On the output of a sub-micro servo sits the first gear of a camera's tilt drive. The servo's shaft is 2.8 mm across with flats 2 mm apart; a nylon idler of 15 teeth, module 0.4 and 2.8 mm wide, turns 6 mm away, and when the flats lie along the line between the two centres, one idler tooth points straight at the shaft. The flats begin level with the near face of the idler's teeth and end with the shaft 2.8 mm on; the casing's wall is 4.3 mm from that face, and its room is about 8 mm high. Torque peaks at 30 mN m over a 150° swing, and 60,000 drives are built a year.

With 6 mm between centres and module 0.4, the pinion must have 15 teeth as well. The odd number makes it matter which way round the pinion goes on: a tooth on one side always has a gap opposite. With one tooth set along the flats and pointing away from the idler, a gap meets the idler's tooth, and the train is in time when the flats are level. But the two flats also take the pinion half a turn round; a tooth then meets the idler's tooth, and the gears mesh only half a tooth, 12° of the shaft, out. So the pinion must be pushed on in a jig with a peg on the idler's side, which only a gap clears.

The tips reach 6.8 mm and fit the casing. Below the teeth about 1 mm of wall remains round the shaft. Peak load is 0.030 / 0.003 = 10 N, some 31 MPa at the tooth root, which is acceptable for acetal on nylon.

The keyed bore fits the shaft closely, since play here would show in the picture. A 4.8 mm hub runs 1.2 mm past the shaft's end, where it adds no grip, and ends 0.3 mm from the wall, which retains the gear. I mould the whole ring of teeth: it shrinks evenly and needs no further work.

CAD program (CadQuery, mm):

```python
"""Tilt pinion."""

import math
import cadquery as cq

DRAFT = 1.0
MODULE = 0.4
PINION_TEETH = 15
GEAR_FROM = 12.6
GEAR_TO = 15.4
GEAR_HUB = 1.2


def tan(degrees):
    return math.tan(math.radians(degrees))


def gear_plan(teeth, phase):
    """Involute teeth, 20 degrees, with backlash; a tooth's middle lies at phase."""
    pitch = MODULE * teeth / 2
    base, tip, root = pitch * math.cos(math.radians(20)), pitch + MODULE, pitch - 1.25 * MODULE
    involute = lambda r: math.tan(math.acos(min(base / r, 1))) - math.acos(min(base / r, 1))
    half = lambda r: (math.pi * MODULE / 2 - 0.025) / (2 * pitch) + involute(pitch) - involute(r)
    at = lambda r, a: (r * math.cos(a), r * math.sin(a))
    plan = cq.Workplane("XY")
    for k in range(teeth):
        a = math.radians(phase) + 2 * math.pi * k / teeth
        rise, fall = ([at(r, a + side * half(r)) for r in (root, base, (base + tip) / 2, tip)] for side in (-1, 1))
        plan = plan.lineTo(*rise[0]) if k else plan.moveTo(*rise[0])
        plan = (
            plan.lineTo(*rise[1])
            .threePointArc(rise[2], rise[3])
            .lineTo(*fall[3])
            .threePointArc(fall[2], fall[1])
            .lineTo(*fall[0])
        )
    return plan.close()


GEAR_WIDTH = GEAR_TO - GEAR_FROM
SERVO_SHAFT, SERVO_FLAT = 2.8, 1.0


def keyed_hub(gear, outside, shaft, flat):
    """A hub that fits a shaft's two flats without play; the casing's wall keeps it there. The gears are in time when the flats lie along the line between the centres and the tooth on +x points away from the idler."""
    hub = (
        cq.Workplane("XY")
        .workplane(offset=GEAR_WIDTH)
        .circle(outside / 2 + GEAR_HUB * tan(DRAFT))
        .extrude(GEAR_HUB, taper=DRAFT)
    )
    height = GEAR_WIDTH + GEAR_HUB
    bore = (
        cq.Workplane("XY")
        .circle(shaft / 2 + 0.03)
        .extrude(height)
        .intersect(cq.Workplane("XY").rect(2 * shaft, 2 * flat).extrude(height))
    )
    return gear.union(hub).cut(bore)


gear = gear_plan(PINION_TEETH, 0).extrude(GEAR_WIDTH)
result = keyed_hub(gear, 4.8, SERVO_SHAFT, SERVO_FLAT)
```
